- Guides a sprung caster's carrier up and down a fixed post; there are two, side by side, in each indoor robot.
- Datum: the carrier's top face, on the post's axis.
- Post: 8 mm, steel, greased.
- Carrier: 2 mm sheet with a 12.6 mm hole, and M3 threads 13 mm before and behind the axis.
- Spring: 18 mm outside, 15.4 inside, pressing down on this part with up to 31 N; its upper seat is at +44.
- A rubber ring, 12 mm outside, has its underside at +40. This part must meet it after 15 mm of travel.
- When the robot backs, the wheel's load of 62 N stands 24 mm ahead of the two posts.
- 4,000 a year.

Three jobs fall together here: sliding on steel, seating a spring and ending the travel. Acetal slides well on a greased post, and one moulding does all three.

The tube ends 25 mm above the carrier, so after 15 mm it meets the rubber. It also reaches 1.8 mm down into the sheet, which gives about 26 mm of guide. When backing, 62 N x 24 mm shared by two bushes is 0.74 N m each, or a pair of forces of about 29 N at the ends of that length. The bore is 8.16 mm at the bottom and opens to 8.6 mm at the top for draft.

The tube is 12 mm outside, so the spring drops over it with room. The flange is 18 mm wide, the spring's own diameter, and 35 mm long for two M3 screws. Screwed down, it passes the tilting moment to the carrier. The 12.6 mm hole leaves 0.3 mm all round and the 3.4 mm screw holes leave 0.2, so each bush can be shifted by up to 0.2 mm to suit its post before it is tightened.

The part in FreeCAD (millimetres):

```python
"""Guide bush. Guides the front caster's carrier on its post, seats the spring and ends the travel."""

import FreeCAD as App
import Part
from FreeCAD import Vector

CLEAR = {3: 3.4, 4: 4.5, 5: 5.5}  # clearance holes
THIN = 2
CHASSIS_Z, PLATE = 25, 8
FLOOR_Z = CHASSIS_Z + PLATE  # what stands on the chassis stands here
GUIDE_D, GUIDE_LONG, PAD, BUFFER, WASHER = 8, 50, 2, 4, 2  # rubber ends the travel both ways; the posts are greased
TRAVEL = 15  # a 12.7 mm threshold, or backing onto a 5 degree ramp (14.2 mm)
BUSH_D, BUSH_FLANGE_WIDE, BUSH_FLANGE_LONG, BUSH_FLANGE, BUSH_PITCH = 12, 18, 35, 2.5, 26
BUSH_Z = FLOOR_Z + PAD + THIN  # the bush's flange lies on the carrier here
WASHER_Z = FLOOR_Z + GUIDE_LONG - WASHER

top, bore = WASHER_Z - BUFFER - TRAVEL - BUSH_Z, GUIDE_D / 2 + 0.08
points = [(bore + 0.4, 0.2 - THIN), (BUSH_D / 2 - 0.4, 0.2 - THIN), (BUSH_D / 2, 0.6 - THIN), (BUSH_D / 2, 0), (BUSH_D / 2 + 0.3, 0), (BUSH_D / 2 + 0.3, BUSH_FLANGE),
          (BUSH_D / 2, top), (bore + 0.6, top), (bore + 0.22, top - 0.4), (bore, 0.6 - THIN)]
profile = Part.makePolygon([Vector(x, 0, z) for x, z in points + points[:1]])
bush = Part.Face(profile).revolve(Vector(0, 0, 0), Vector(0, 0, 1), 360)

# screwed down, it takes the tilt that the caster's trail gives
r = BUSH_FLANGE_WIDE / 2
y = BUSH_FLANGE_LONG / 2 - r
slot = Part.Wire([
    Part.LineSegment(Vector(r, -y, 0), Vector(r, y, 0)).toShape(),
    Part.Arc(Vector(r, y, 0), Vector(0, y + r, 0), Vector(-r, y, 0)).toShape(),
    Part.LineSegment(Vector(-r, y, 0), Vector(-r, -y, 0)).toShape(),
    Part.Arc(Vector(-r, -y, 0), Vector(0, -y - r, 0), Vector(r, -y, 0)).toShape(),
])
flange = Part.Face(slot).extrude(Vector(0, 0, BUSH_FLANGE))
flange = flange.cut(Part.makeCylinder(BUSH_D / 2 - 1, BUSH_FLANGE + 2, Vector(0, 0, -1)))
for side in (-1, 1):
    flange = flange.cut(Part.makeCylinder(CLEAR[3] / 2, BUSH_FLANGE + 2, Vector(0, side * BUSH_PITCH / 2, -1)))

result = bush.fuse(flange).removeSplitter()
Part.show(result)
```
